- The bow of a luggage padlock. It lifts at the right code, then swings on its long leg.
- Datum: long leg's axis; z = 0 at the case's underside. The case's floor is at z 1.3 and its top at 33.5.
- Three sleeves turn round the leg. Each has a ledge 1.4 mm thick, underside at z 12.9, 19.5 and 26.1, bore 3.25 mm, with one gate 1.7 mm wide. The recess below is 5.7 mm across.
- A fixed web, z 29.4 to 30.8, has 1.7 mm slots facing toward and away from the short leg. The wall above it is at z 32.35.
- Short leg: 17 mm away, in a collar with a 3.8 mm bore from z 37.3 down to 34.3. The collar can sink 3.5 mm.
- Passes 3.5 mm holes; 17 mm clear above the case; top below z 62.
- Holds 200 N at mid-bow on any one ledge.
- Rain and salt. 500,000 a year.

The pull acts 8.5 mm from the long leg. In 3 mm wire that makes 200 x 8.5 / 2.65 + 28 = 670 MPa, so the wire is 304 stainless drawn to a yield of at least 850. It needs no plating against salt.

The wire is cut, chamfered and bent to one radius, 8.5 mm. A closed die then pinches up four lugs, each fed by a dent on either side. The dents weaken the leg, and the top one is the place to watch in a pull test.

Each lug is 1.1 mm wide, which leaves 0.3 mm a side in its gate, and 1.2 mm high. At 200 N its root, 1.23 mm² after the chamfer, shears at about 160 MPa. Three lugs lie 0.35 mm under the ledges. A lift of 3.3 mm takes them 0.35 mm past, where the fourth meets the upper wall. Their undersides are chamfered to find the gates on the way down.

The short leg ends at z 34.8: 2.5 mm inside the collar, and 0.8 mm clear when lifted.

The model, in CadQuery:

```python
"""Shackle. Three lugs lock under the ledges; the fourth lets it up and down only in the web's slots"""

import math

import cadquery as cq

END_PLAY = 0.15
DIAL_X, KEY_X = 8.5, -8.5  # the axes of the long and the short leg
FLOOR = 1.3
DIAL_T = 3.2
DIAL_PITCH = 6.6
DIAL_Z = [9 + i * DIAL_PITCH for i in range(3)]
LEDGE_T = 1.4
SLEEVE_Z = [z - DIAL_T / 2 + 2 * END_PLAY for z in DIAL_Z]
SEAT_Z = SLEEVE_Z[-1] + DIAL_PITCH
WIRE, SHACKLE_TOP, TIP_CHAMFER = 3, 56.3, 0.3
BEND_R = (DIAL_X - KEY_X) / 2
BEND_Z = SHACKLE_TOP - WIRE / 2 - BEND_R
LUG_R, LUG_W, LUG_H, LUG_LEAD_IN, LUG_GAP = 2.5, 1.1, 1.2, 0.3, 0.35
PINCH_X, PINCH_FLARE = -0.6, 20
LIFT = LUG_H + LEDGE_T + 2 * LUG_GAP
GUIDE_LUG_Z = SEAT_Z + LUG_GAP
LUG_Z = [z + DIAL_PITCH + LUG_GAP - LIFT for z in SLEEVE_Z] + [GUIDE_LUG_Z]
COLLAR_TOP = 37.3
ENTRY = 2.5
SHORT_TIP = COLLAR_TOP - ENTRY


def bent_wire():
    """The long leg is the z axis."""
    path = (
        cq.Workplane("XZ")
        .moveTo(0, FLOOR)
        .lineTo(0, BEND_Z)
        .threePointArc((-BEND_R, BEND_Z + BEND_R), (-2 * BEND_R, BEND_Z))
        .lineTo(-2 * BEND_R, SHORT_TIP)
        .wire()
    )
    return (
        cq.Workplane("XY", origin=(0, 0, FLOOR))
        .circle(WIRE / 2)
        .sweep(path)
        .faces("%PLANE")
        .edges()
        .chamfer(TIP_CHAMFER)
    )


# each lug takes its metal from a dent on either side
flare = WIRE / 2 * math.tan(math.radians(PINCH_FLARE))
dents = (
    cq.Workplane("XZ", origin=(0, (LUG_W + WIRE) / 2, 0))
    .pushPoints([(PINCH_X - LUG_R / 2, z + (LUG_LEAD_IN + LUG_H) / 2) for z in LUG_Z])
    .rect(LUG_R + 2 * flare, LUG_H - LUG_LEAD_IN + 2 * flare)
    .extrude(WIRE / 2, taper=PINCH_FLARE)
)
shackle = bent_wire().cut(dents).cut(dents.mirror("XZ"))

lug_profile = cq.Sketch().circle(LUG_R).push([(-LUG_R / 2, 0)]).rect(LUG_R, LUG_W, mode="i").reset()
lead_in = cq.Workplane("XY").placeSketch(lug_profile).extrude(-LUG_LEAD_IN, taper=45)  # the underside finds its gate
lug = cq.Workplane("XY").placeSketch(lug_profile).extrude(LUG_H - LUG_LEAD_IN).union(lead_in)
for z in LUG_Z:
    shackle = shackle.union(lug.translate((0, 0, z + LUG_LEAD_IN)))

result = shackle
```
